- During a warm start, an unloading valve releases refrigerant gas at 21 bar. This pipe leads the gas across the cabinet into an expansion tank.
- Datum: the mouth of the valve's outlet socket. It faces up, with a 6.1 mm bore, 8 mm deep.
- Tank: a 6.1 mm hole in its top, also facing up. The mouth is 68 mm behind the datum, 288 mm to the left and 6 mm lower; the pipe enters it by 8 mm.
- Between them stands a fan whose top is 54.5 mm above the datum. The underside of the cabinet cover is 81.3 mm above the datum.
- Valve and tank both stand firmly in the cabinet and are already in place when this pipe is fitted from above.
- Pressure: 26 bar at cut-out; must bear 78 bar.
- Annual quantity: 120.

Both connections face up with a fan between them, so the pipe is a bridge: two upright legs and one level run over the fan. It is copper tube, 6 × 0.8 mm, bent on a CNC bender and brazed at both ends.

- **Height:** the level run's centre line is 65.5 mm above the valve's mouth. That leaves 8 mm over the fan and about 13 mm under the cover.
- **Run:** it goes straight from one leg to the other, 296 mm between their axes. Two right-angle bends are enough, and both lie in one plane.
- **Legs:** they are parallel and vertical, so the finished pipe is lowered into both joints in one movement. More than 60 mm of each leg is straight, which leaves ample length for the bender's clamp and the 8 mm joint. The legs also flex a little if valve and tank stand slightly too near or too far apart.
- **Bend radius:** 12 mm, twice the diameter.
- **Pressure:** 7.8 × 4.4 / (2 × 0.8) = 21 MPa at 78 bar, far below copper's strength.

The model, in CadQuery:

```python
"""Unloader pipe, in the cabinet's coordinates: x to the rear, y to the left, z up.

The datum, the mouth of the valve's outlet socket, lies at (440, -138, 262.5).
"""

import cadquery as cq

FOOT_H = 15
BASE_T = 2.5
FLOOR = FOOT_H + BASE_T
SOCKET = 8
LIQUID = (6, 4.4)
TANK_L = 225
TANK_AT = (535, 150)
TANK_INLET = (-27, 0)
CAP_T = 4
FOOT_T = 10
OIL_AT = cq.Vector(425, -138, FLOOR)
OIL_L = 170
OIL_STUBS = {"unloader": cq.Vector(15, 0, OIL_L + 10)}
UNLOADER_L = 65
UNLOADER_CREST = 328

TANK_FOOT = cq.Vector(*TANK_AT, FLOOR + FOOT_T)

ends = (
    OIL_AT + OIL_STUBS["unloader"] + cq.Vector(0, 0, UNLOADER_L - SOCKET),
    TANK_FOOT + cq.Vector(*TANK_INLET, TANK_L + CAP_T - SOCKET),
)

radius = 2 * LIQUID[0]
across = cq.Vector(ends[1].x - ends[0].x, ends[1].y - ends[0].y, 0)
span = across.Length
crest = UNLOADER_CREST - ends[0].z

# upright plane through both ends: x runs across, y runs up
upright = cq.Plane(origin=ends[0], xDir=across, normal=across.cross(cq.Vector(0, 0, 1)))
path = (
    cq.Workplane(upright)
    .moveTo(0, 0)
    .lineTo(0, crest - radius)
    .tangentArcPoint((radius, radius))
    .lineTo(span - radius, crest)
    .tangentArcPoint((radius, -radius))
    .lineTo(span, ends[1].z - ends[0].z)
)

result = (
    cq.Workplane("XY", origin=ends[0].toTuple())
    .circle(LIQUID[0] / 2)
    .circle(LIQUID[1] / 2)
    .sweep(path)
)
```
